In a manual mask aligner, a hand lever outside the column lifts the wafer chuck through a cam inside. This part joins the two. Distances run left from the machine's centre plane.

- Two sintered bronze bushes, 10 mm bore and 10 long, lie 60 to 70 mm out on either side.
- Cam: -6.5 to 18 mm, M5 set screw at 13.5. Lever: 70.2 to 80.2 mm, M5 set screw at 75.2. Both screws point the same way; their tips are up to 3.8 mm across.
- Two switch cams, centred at 50.4 and 56.8 mm, with M3 set screws square to those and opposite each other.

All four bores are 10 mm. Lever and outer switch cam hold the part endwise. It enters from the left, through the waiting cams, and may not stand out at the right, beyond 70 mm.

It turns 180° by hand. The lift loads it with 25 N at the centre. Pins stop the lever itself, but a careless hand may pull it outward with 50 N, 50 mm off the axis. Clean room, 21 °C; 100 a year.

Because the shaft is pushed through three cams and both bushes, it has one diameter from end to end and no collar. C45 bar is sawn to 149 mm and ground centreless to 9.97 mm, which gives the bushes a smooth journal with 0.03 mm of clearance.

Four milled flats, 4.5 mm from the axis, set the angles. Those for cam and lever face the same way; those for the switch cams stand at 90° to them, on opposite sides. Each is 4.3 mm wide, so an M5 tip seats fully. Burrs from the screws stay below the ground diameter, and the shaft can be drawn out again.

The lift bends it by 25 x 130³/(48 x 210,000 x 485) = 0.011 mm between the bushes. A 50 N outward pull, 50 mm off the axis, gives 2,500/97 = 26 MPa. The right end stops 1 mm inside the column's face, and 0.5 mm chamfers lead the shaft in.

The model, in CadQuery:

```python
"""Contact shaft."""

import cadquery as cq

COLUMN_HALF = 70
COLUMN_WALL = 10
SHAFT_D = 10
SHAFT_FLATS = (13.5, COLUMN_HALF + 5)  # under the set screws of cam and lever
SWITCH_T = 6.4
SWITCH_FLATS = [COLUMN_HALF - COLUMN_WALL - (k + 0.5) * SWITCH_T for k in (0, 1)]  # on the contact shaft, they time the switch cams

shaft = (
    cq.Workplane("XY", origin=(0, 0, 1 - COLUMN_HALF))
    .circle((SHAFT_D - 0.03) / 2)
    .extrude(2 * COLUMN_HALF + 9)
    .edges("%CIRCLE")
    .chamfer(0.5)
)
for z in SHAFT_FLATS:
    shaft = shaft.cut(cq.Workplane("XY").box(SHAFT_D / 2, 10, 8).translate((0.75 * SHAFT_D - 0.5, 0, z)))
for side, z in zip((1, -1), SWITCH_FLATS):
    shaft = shaft.cut(cq.Workplane("XY").box(10, SHAFT_D / 2, 5).translate((0, side * (0.75 * SHAFT_D - 0.5), z)))

result = shaft
```
